Along each long edge of a robot's 8 mm steel floor plate runs a member that stiffens the plate and carries the body's posts. The plate's straight edge is 770 mm long. At its middle, x = 0, a 190 mm wheel slot leaves only 29.5 mm of plate. Posts of 60 × 30 mm are welded on top at x = −140 and 195; together they take up to 550 N along x, 517 mm above the plate. Skin panels lie against the outer face and take M4 screws at x = −126 and 181; the front and rear bumper rails take one more each, at x = −290 and 290, all 15 mm above the plate. The tyre's outer face runs 35.5 mm inside the member's outer face. Pit water splashes it. With one on each side, 60 are needed a year.

Box tube of 30 × 30 × 4 mm suits all the neighbours. It is as wide as the posts, stays 5.5 mm clear of the tyre and covers the narrow strip of plate beside the wheel slot. There it matters most: the tube's second moment of area is about 42,000 mm⁴, against 29.5 × 8³ / 12 = 1,260 mm⁴ for the bare strip.

S235 welds to the plate and posts without special care. Bare, it would rust in pit water, so the frame is powder coated after welding, with the tapped holes plugged. The tube is sawn square at 770 mm, the full length of the straight edge.

The 4 mm wall is there for the screws. It gives an M4 thread more than five turns, so panels and bumper need no inserts or nuts inside a closed tube. The four tapped holes lie at mid-height of the outer face. That makes the piece the same when turned over, and one drilling jig serves both sides.

The model, in OpenSCAD:

```openscad
// Side sill. The origin is at the tube's centre, 15 mm above the floor plate; +y is the outer face.

$fn = 96;

HALF_LENGTH = 475;
CORNER_R = 90;
FRONT_SEAM = -140;
REAR_SEAM = 195;
SKIN_SCREW_SET = 14;
TUBE = 30;
TUBE_WALL = 4;
TUBE_R = 6;
FLAT_X = HALF_LENGTH - CORNER_R;

PANEL_SCREWS = [FRONT_SEAM + SKIN_SCREW_SET, REAR_SEAM - SKIN_SCREW_SET];
BUMPER_SCREWS = [-290, 290];
SCREW_D = 4;  // M4
eps = 0.4;

module rounded_square(size, r) {
    offset(r = r) square(size - 2 * r, center = true);
}

module tube(length) {
    rotate([90, 0, 90])
        linear_extrude(height = length, center = true)
            difference() {
                rounded_square(TUBE, TUBE_R);
                rounded_square(TUBE - 2 * TUBE_WALL, TUBE_R - TUBE_WALL);
            }
}

difference() {
    tube(2 * FLAT_X);

    // threads through the outer wall
    for (x = concat(PANEL_SCREWS, BUMPER_SCREWS))
        translate([x, TUBE / 2 + eps, 0])
            rotate([90, 0, 0])
                cylinder(d = SCREW_D, h = TUBE_WALL + 2 * eps);
}
```
